When our substation hangs from its crane hooks, the upper cabinet's rear wall presses against the lower cabinet near both sides. The wall is only 2 mm sheet. Design a rib inside it that takes this pressure to the upper cabinet's side walls.

Datum: the middle of the rear wall's inner face, at the level of the pressure; y runs across, and depth runs into the cabinet.

- Side walls: inner faces at y ±448.
- The rear wall's own flanges, 2 mm thick, lie on them to a depth of 26 mm. The bend between wall and flange has a 2 mm inside radius.
- The pressure comes from gussets behind the wall, between |y| 392 and 441, with 19 kN at each end. This is for a lift at twice the unit's weight.
- A bare 10 kV link stands at depth 265; leave it 120 mm of air.

Outdoor cabinet, -45 to +40 °C, 400 a year with one in each.

The pressure acts in the plane of a horizontal plate, so a flat rib set on edge against the wall is the direct answer. It is laser-cut from 6 mm S235, welded to the rear wall and both sides, then coated with the cabinet.

The rib runs the full 896 mm between the sides and is 70 mm deep. Each 19 kN acts about 32 mm from a side wall, which bends the rib with 19 × 0.032 = 0.61 kN m. Its section modulus is 6 × 70² / 6 = 4,900 mm³, so the stress is 124 MPa, about half the yield of 235.

At each end a notch 28 mm long and 2 mm deep clears the rear wall's flange. The remaining 42 mm meets the side wall itself, and its shear is 19,000 / (42 × 6) = 75 MPa. The corners toward the wall are cut off by 3 mm to pass the inside bend. The 10 kV link is still 195 mm away.

The part in CadQuery (millimetres):

```python
"""Lap rib. Welded inside the upper cabinet's rear wall and to both sides, at the level where the lower cabinet presses on that wall when the substation hangs from its hooks.

The origin is on the wall's outer face, 2 mm outside the brief's datum; depth runs toward -x, and z = 0 is the middle of the plate's thickness.
"""

import cadquery as cq

WIDTH = 900
HALF = WIDTH / 2
SHEET, FLANGE = 2, 28
LAP_PLATE_T = 6
LAP_SNIPE = 3
LAP_RIB_W = 70

side, flange = HALF - SHEET, HALF - 2 * SHEET
end = [(-SHEET, flange - LAP_SNIPE), (-SHEET - LAP_SNIPE, flange), (-FLANGE - SHEET, flange), (-FLANGE - SHEET, side), (-SHEET - LAP_RIB_W, side)]
rib = (
    cq.Workplane("XY")
    .polyline(end + [(x, -y) for x, y in end[::-1]])
    .close()
    .extrude(LAP_PLATE_T / 2, both=True)
)

result = rib
```
